Please design the control panel that closes the front of a bench machine's base, 200 a year. An operator works three push buttons and an emergency stop on it, looking down from a chair or standing, and may hit the stop with 100 N.

Datum: bench level under the middle of the base's front edge; y back, z up. The base's underside is at z 25 and its deck's top at z 135. Two guard posts stand beside the panel, inner faces 560 apart. A door's lower edge closes above it at z 141. Steel end plates 1.5 thick will be welded inside both ends; they carry the fixing screws.

The controls have 16 mm threaded bodies reaching up to 34 behind the panel, and the stop's head is 27 across. Mains equipment is inside, so the panel needs an M4 earth point.

End plates are welded in, so the panel is weldable DC01 steel, 1.52 mm thick, laser cut, bent four times and powder coated after welding with the earth seat masked.

The bends make one continuous front. A lip reaches 15 mm back over the deck and covers the seam; its top is at 136.5 mm, 4.5 mm under the door. From there the panel slopes down and forward at 43 degrees, so the buttons face someone looking down. Below a short upright face it returns to the base, its bottom flange level with the base's underside.

The slope is 58 mm long, ample for the stop's 27 mm head. Its holes are 16.2 mm. The buttons are 120 mm apart and the stop sits by itself, 93 mm to their right. The panel reaches 47 mm ahead of the base, which gives the switch bodies room in front of and below the deck. At 558 mm wide it has 1 mm to each post.

The part in CadQuery (millimetres):

```python
"""Front panel."""

import cadquery as cq

RIGHT = (1, 0, 0)
DOWN = (0, 0, -1)
CLEAR = {3: 3.4, 4: 4.5, 5: 5.5, 6: 6.6, 8: 9}  # ISO 273, medium
PANEL_T = 1.52
FOOT_H = 25
PLATE_T = 10
PLATE_Z = FOOT_H + PLATE_T
MEMBER_H = 100
DECK_Z = PLATE_Z + MEMBER_H
PANEL_W = 558
PANEL_TOP = DECK_Z + PANEL_T
PANEL_LINE = [(15, PANEL_TOP), (-5, PANEL_TOP), (-47, 97), (-47, 59), (-33, FOOT_H), (0, FOOT_H)]  # outer face: y, z
PANEL_HOLE = 16.2  # buttons and stop
BUTTON_X, STOP_X = (-111, 9, 129), 222
PANEL_EARTH_X = 222
FRONT_EARTH_Y = -16


def inside(line, t):
    """The line that runs t to the left of a bent line."""
    ways = [(cq.Vector(*b) - cq.Vector(*a)).normalized() for a, b in zip(line, line[1:])]
    lefts = [cq.Vector(-way.y, way.x) for way in ways]
    shifts = [(a + b) * (1 / (1 + a.dot(b))) for a, b in zip(lefts[:1] + lefts, lefts + lefts[-1:])]
    return [(x + t * shift.x, y + t * shift.y) for (x, y), shift in zip(line, shifts)]


def folded(line, t, r, width):
    """A sheet whose outer face follows the line (y, z) and turns left at each bend, with inside radius r."""
    inner = inside(line, t)
    sheet = cq.Workplane("YZ").polyline(line + inner[::-1]).close().extrude(width / 2, both=True)
    for points, radius in ((line, r + t), (inner, r)):
        for y, z in points[1:-1]:
            sheet = sheet.edges(cq.selectors.NearestToPointSelector((0, y, z))).fillet(radius)
    return sheet


SLOPE = (cq.Vector(0, *PANEL_LINE[1]) - cq.Vector(0, *PANEL_LINE[2])).normalized()
SLOPE_MID = (cq.Vector(0, *PANEL_LINE[1]) + cq.Vector(0, *PANEL_LINE[2])) * 0.5
CONTROLS = cq.Plane(SLOPE_MID, RIGHT, cq.Vector(*RIGHT).cross(SLOPE))
EARTH = cq.Plane((PANEL_EARTH_X, FRONT_EARTH_Y, FOOT_H), RIGHT, DOWN)


def make_front_panel():
    """Origin: on the bench, under the middle of the base's front edge."""
    return (
        folded(PANEL_LINE, PANEL_T, PANEL_T, PANEL_W)
        .copyWorkplane(cq.Workplane(CONTROLS))
        .pushPoints([(x, 0) for x in (*BUTTON_X, STOP_X)])
        .hole(PANEL_HOLE, PANEL_T)
        .copyWorkplane(cq.Workplane(EARTH))
        .pushPoints([(0, 0)])
        .hole(CLEAR[4], PANEL_T)
    )


result = make_front_panel()
```
